A toy robot's leg hangs on two cranks that turn in phase, so that it circles without tilting. This part links leg and cranks. Origin: the hip pin's centre; x outward from the robot's middle.

- Hip pin and guide pin: nylon, 5.2 at the tip, which lies at x 20.9, and thicker inward with 0.6 degrees of draft; guide pin 24 above. A screw in the hip pin may swell it.
- Crank faces at x 14.3; a body rail at x 18.6, and from x 18.6 outward the arm's fork on the guide pin.
- Leg: bears at x 18.4, up to 10 above the hip pin. It has an 8.25 recess, 1 deep, round the pin, and 12 below it a 5.4 boss for one 2.6 mm screw from inside.
- Load: 70 N sideways on the leg, 56 below the hip pin, for ten seconds, which with the push at the guide pin puts 70 + 163 = 233 N along the hip pin, on the flange of its screw; 93 N across the hip pin (70 from a separate pull down on the leg, 23 from the drive).
- 80 rpm, greased, indoors.
- 200,000 a year.

Two round bores would bind with any error in the 24 spacing. So only the hip pin gets a round hole; the guide pin runs in an upright slot with 0.5 of travel, which controls tilt alone. The hip bore is 5.45, with extra play for a pin swollen by its screw. The slot is 5.35 wide. Both sizes hold at the pins' tip and grow inward as the pins do: in the part, the bore measures 5.48 to 5.59 and the slot 5.40 to 5.49.

Acetal slides well on nylon and moulds to size. The plate is 4 thick, which leaves 0.1 to the cranks and 0.2 to the rail and the fork. It's 16 wide at the hip and narrows toward the slot. Pulled sideways, the top pushes back with 70 x 56/24 = 163 N. Where the leg's support ends, 14 lower, that bends the plate to about 54 MPa. It can bear this briefly, not for long.

A tapered spigot round the hip pin and a socket round the leg's boss are drawn home by the one screw. Its head sinks into a well, clear of the crank.

The part in CadQuery (millimetres):

```python
"""Leg carrier."""

import math
import cadquery as cq

PIN_DRAFT = 0.6
OUTPUT_MODULE = 0.6  # of the gears that tie the two cranks together; their centres set the cranks' spacing
PINION = 10
OUTPUT_WHEEL = 30
CRANK_SPACING = OUTPUT_MODULE * (OUTPUT_WHEEL + PINION)
CRANK_PIN = (5.2, 20.9)
PIN_RUN, LEAD_IN = 0.15, 0.3  # play of the guide pin in a leg carrier; chamfer
HIP_RUN = 0.25  # play of the hip pin, which its screw swells
CARRIER_X, CARRIER_HALF = (14.4, 18.4), 8
CARRIER = [(4.1, -16.5), (CARRIER_HALF, -2), (CARRIER_HALF, 11), (4.5, CRANK_SPACING + 5.1)]
CARRIER_ROUNDS = (4, 20, 5.1)  # corner radii: foot, sides, head
CARRIER_SLOT = 0.5  # its travel
CARRIER_SPIGOT, CARRIER_SOCKET = (8.2, 1), 1.8  # tapered seats that the carrier's screw draws home: round the hip pin (diameter, height), and round the leg's boss (height)
LEG_BOSS, LEG_BOSS_Z, CARRIER_WELL = 5.4, -12, (5.4, 16.7)  # the leg's boss and its place; the screw's well: diameter, seat
ARM_CLEAR = 2.8


def lean(depth, draft):
    return depth * math.tan(math.radians(draft))


def post(z, d, tip, root, draft=PIN_DRAFT):
    """A boss, or the core pin of a hole, along x: d across at tip, thicker toward root."""
    r = d / 2
    return (
        cq.Workplane("XY", origin=(0, 0, z))
        .polyline([(tip, 0), (tip, r), (root, r + lean(abs(root - tip), draft)), (root, 0)])
        .close()
        .revolve(360, (0, 0), (1, 0))
    )


def lead_in(z, d, mouth, way):
    """The chamfer at the mouth of a bore along x, which opens that way."""
    return post(z, d - 2 * LEAD_IN, mouth - 2 * way * LEAD_IN, mouth + way * LEAD_IN, 45)


def guide_slot():
    """The guide pin's slot. It tapers as the pin does."""
    (pin, tip), mouth = CRANK_PIN, CARRIER_X[0] - 1
    half, reach = (pin + PIN_RUN) / 2, (pin + PIN_RUN + CARRIER_SLOT) / 2
    grow = lean(tip - mouth, PIN_DRAFT)
    section = (
        cq.Sketch()
        .rect(2 * (half + grow), 2 * (reach + grow))
        .vertices()
        .fillet(half - 0.2 + grow)
        .reset()
    )
    return (
        cq.Workplane("YZ", origin=(mouth, 0, CRANK_SPACING))
        .placeSketch(section)
        .extrude(tip - mouth, taper=PIN_DRAFT)
    )


def make_carrier():
    """Screwed into the leg, it hangs on the hip crank's pin; its slot rides on the guide crank's pin and keeps the leg upright."""
    inner, outer = CARRIER_X
    (spigot, height), (well, seat) = CARRIER_SPIGOT, CARRIER_WELL
    pin, tip = CRANK_PIN
    foot, side, head = CARRIER_ROUNDS
    corners = CARRIER + [(-y, z) for y, z in reversed(CARRIER)]
    section = (
        cq.Sketch()
        .polygon(corners + corners[:1])
        .vertices("<X or >X")
        .fillet(side)
        .reset()
        .vertices("<Y")
        .fillet(foot)
        .reset()
        .vertices(">Y")
        .fillet(head)
        .reset()
    )
    return (
        cq.Workplane("YZ", origin=(inner, 0, 0))
        .placeSketch(section)
        .extrude(outer - inner, taper=PIN_DRAFT)
        .union(post(0, spigot, outer + height, outer, 5))
        .union(post(LEG_BOSS_Z, spigot, outer + CARRIER_SOCKET, outer, 2))
        .cut(post(0, pin + HIP_RUN, tip, inner - 1))
        .cut(guide_slot())
        .cut(lead_in(0, pin + HIP_RUN + 0.1, inner, -1))
        .cut(post(LEG_BOSS_Z, well, seat, inner - 1))
        .cut(post(LEG_BOSS_Z, ARM_CLEAR, inner, outer + 1, 0))
        .cut(post(LEG_BOSS_Z, LEG_BOSS + 0.05, outer, outer + 3, 3))
    )


result = make_carrier()
```
